We need a carrier for the shaft seal at the front of each swivel joint in a simulator's motion base. The seal is 110 × 130 × 12 mm and runs on a 110 mm shaft collar. The carrier sits on a flat machined face, concentric with a bearing seat of 150 mm. The bearing's outer ring ends flush with that face and rests on a shoulder behind it, so no thrust reaches you. Four M8 threads, 16 mm deep, wait on a 168 mm circle at 45° to the level.

Room is tight: the next shaft's carrier is centred 190 mm away, and the housing's edge lies 94 mm from the axis. Stay within 20 mm of the face. Grease inside, dust outside, indoors. 480 a year.

The job is to hold a seal true to the shaft and close the bearing off; there is no load beyond the screws' own. A plain ring does it, if it is centred as it is fitted, turned from S355 tube so that little metal is cut away.

The bore is 130 mm for the seal and the thickness 12 mm, the seal's own width. Since the bore is smaller than the bearing's 150 mm, the ring also covers the outer ring's end.

Outside it is 186 mm. That leaves 4 mm to the neighbouring ring at 190 mm and 1 mm to the housing's edge. An M8 cap screw's head, 13 mm wide on the 168 mm circle, reaches a radius of 90.5 mm and still lies fully on the ring. The four 9 mm holes are drilled in a jig. They leave the M8 screws 0.5 mm of play each way, and nothing else centres the ring, so left to the screws the seal could sit 0.5 mm off the shaft, where its lip takes about 0.3 mm. Bore and outside are therefore turned in one clamping, and the ring is set true to the shaft within 0.1 mm, with a lever dial gauge clamped to the shaft and run round the ring's outside. This is done once the shaft runs in its bearings without play, and before the screws are tightened. The gauge's 2 mm tip, held along the shaft, passes the 4 mm gap to the neighbouring ring, where a plunger gauge would not. The turned edges have 1 mm chamfers, which also lead the seal in.

The model, in build123d:

```python
"""Seal ring."""

import math
from build123d import *

SEAL_D = 130
SEAL_T = 12
SEAL_RING_D = 186
SEAL_PCD = 168
CLEAR = {3: 3.4, 4: 4.5, 5: 5.5, 6: 6.6, 8: 9, 10: 11, 12: 13.5, 16: 17.5, 20: 22, 24: 26}
HIGH = (Align.CENTER, Align.CENTER, Align.MAX)
Z = Vector(0, 0, 1)


def sin(degrees):
    return math.sin(math.radians(degrees))


def cos(degrees):
    return math.cos(math.radians(degrees))


def at(origin, z_dir=Z, x_dir=None):
    """A place whose z runs along z_dir."""
    return Location(Plane(origin=origin, x_dir=x_dir, z_dir=z_dir))


def circle_of(count, pcd, start=0, z=0):
    return [(pcd / 2 * cos(start + 360 * k / count), pcd / 2 * sin(start + 360 * k / count), z) for k in range(count)]


def chamfered(profile):
    """(diameter, z[, chamfer]) corners of a turned section as (radius, z) points."""
    points = [Vector(p[0] / 2, p[1]) for p in profile]
    out = []
    for k, (point, row) in enumerate(zip(points, profile)):
        near = (points[k - 1], points[(k + 1) % len(points)])
        out += [point + (q - point).normalized() * row[2] for q in near] if len(row) > 2 else [point]
    return [(p.X, p.Y) for p in out]


def outline(points, plane=Plane.XY, radius=0):
    with BuildSketch(plane) as sketch:
        turning = sum(a[0] * b[1] - a[1] * b[0] for a, b in zip(points, [*points[1:], points[0]]))
        Polygon(*(points if turning > 0 else points[::-1]), align=None)
        if radius:
            fillet(sketch.vertices(), radius)
    return sketch.sketch


def turn(profile):
    """Revolves a turned section about z."""
    revolve(outline(chamfered(profile), Plane.XZ), Axis.Z)


def ring(outer, inner, z0, z1, edge=0):
    """Section of a plain ring."""
    return [(*p, edge) if edge else p for p in ((inner, z0), (outer, z0), (outer, z1), (inner, z1))]


def drill(points, out, d, depth):
    """Holes from points on a face that looks along out."""
    with Locations(*(at(p, out) for p in points)):
        Cylinder(d / 2, depth, align=HIGH, mode=Mode.SUBTRACT)


# Bore and outside are turned in one clamping: the ring is set true to the shaft by its outside
SEAL_RING_PROFILE = ring(SEAL_RING_D, SEAL_D, 0, SEAL_T, 1)

with BuildPart() as part:
    turn(SEAL_RING_PROFILE)
    drill(circle_of(4, SEAL_PCD, 45, SEAL_T), Z, CLEAR[8], SEAL_T)

result = part.part
```
